A cord that holds a surgeon's trunk ends in a steel stud, which must find its way into a vest and lock there. Design the housing on the vest's back, 40 a year. Origin on the stud's axis, at the face where its 64 mm flange comes to rest; depth runs toward the wearer.

The stud's head is 26 mm across and reaches 24 mm deep, with a 16 mm tip. It should be caught from 13 mm off centre. Four 6 × 3 magnets on a 56 mm circle draw the flange home.

A gate, 36 wide and 13.8 thick, locks behind the head. Its front face bears at 11 mm depth. Shut, it reaches from 22 below the axis to 28 above; it opens upward by 4.6 mm against two springs, 14.6 mm long when shut, seated 18 above the axis. A thin cord pulls it from above.

Behind, at 25 mm depth, is a 6 mm plate with M4 holes at ±27, at heights -24, 4 and 32. Pull: 600 N, 1,200 N at worst.

Everything lies in one block of 6061-T6, 70 × 76 × 25 mm, milled from front and back. Aluminium is light on the wearer's back and does not short-circuit the magnets.

The 26.4 mm bore opens in a 45° funnel, 8 mm deep and 42.4 mm wide. Its rim lies 13.2 mm outside the stud's tip, which gives the catching range.

The gate runs in a pocket from the rear, 14 mm deep, which the vest's plate closes. That leaves the gate 0.2 mm of float. The pocket's two ends are its stops, and its roof holds the springs. A 3.2 mm hole through the roof lets the release cord out.

The gate bears on the pocket's floor. Beside the bore 3 mm is left under the funnel; 1,200 N over half that rim shears it with under 10 MPa. Six M4 threads, 12 mm deep, then carry 200 N each.

The part in FreeCAD (millimetres):

```python
"""Catch. About the stud's axis; z runs toward the wearer and is 2 on the face where the flange rests (depth + 2), y runs up the vest."""

import math
import FreeCAD as App
import Part
from FreeCAD import Vector

OUTLET_X = (119.6, 160)
VEST_X = 187
COUPLING_HEAD = 26
FUNNEL = 8
CATCH_FACE = 2
CATCH_MAGNETS = 56
COUPLING_SCREWS = (27, (-24, 4, 32))
GATE_Z = (13, 26.8)
GATE_HALF = 18
GATE_ENDS = (-22, 28)
GATE_TRAVEL = 4.6


def polar(length, angle, centre=(0, 0)):
    return centre[0] + length * math.cos(math.radians(angle)), centre[1] + length * math.sin(math.radians(angle))


def ring_of(count, circle, first=0, centre=(0, 0)):
    return [polar(circle / 2, first + 360 * k / count, centre) for k in range(count)]


def grid(us, vs):
    return [(u, v) for u in us for v in vs]


def both(size, middle=0):
    return middle - size, middle + size


def oblong(start, end, u0, u1, v0, v1, radius):
    """A block from start to end along z, with its upright edges rounded."""
    block = Part.makeBox(u1 - u0, v1 - v0, end - start, Vector(u0, v0, start))
    upright = [e for e in block.Edges if e.BoundBox.ZLength > (end - start) / 2]
    return block.makeFillet(radius, upright)


def rods(start, end, diameter, spots):
    """Cylinders along z, one at each spot."""
    return [Part.makeCylinder(diameter / 2, end - start, Vector(x, y, start)) for x, y in spots]


GATE_MIDDLE = sum(GATE_Z) / 2
MAGNET_SPOTS = ring_of(4, CATCH_MAGNETS, 45)

top, roof = VEST_X - OUTLET_X[1], GATE_ENDS[1] + GATE_TRAVEL
bore = COUPLING_HEAD + 0.4

catch = oblong(CATCH_FACE, top, -35, 35, -35, roof + 8, 12)
catch = catch.cut(oblong(GATE_Z[0], top, *both(GATE_HALF + 0.1), GATE_ENDS[0], roof, 4.5))
catch = catch.cut(Part.makeCylinder(bore / 2, top))
catch = catch.cut(Part.makeCone(bore / 2 + FUNNEL, bore / 2, FUNNEL, Vector(0, 0, CATCH_FACE)))
catch = catch.cut(rods(CATCH_FACE, CATCH_FACE + 3.1, 6.1, MAGNET_SPOTS))
catch = catch.cut(rods(top - 12, top, 4, grid(both(COUPLING_SCREWS[0]), COUPLING_SCREWS[1])))
catch = catch.cut(Part.makeCylinder(3.2 / 2, 8, Vector(0, roof, GATE_MIDDLE), Vector(0, 1, 0)))

result = catch.removeSplitter()
Part.show(result)
```
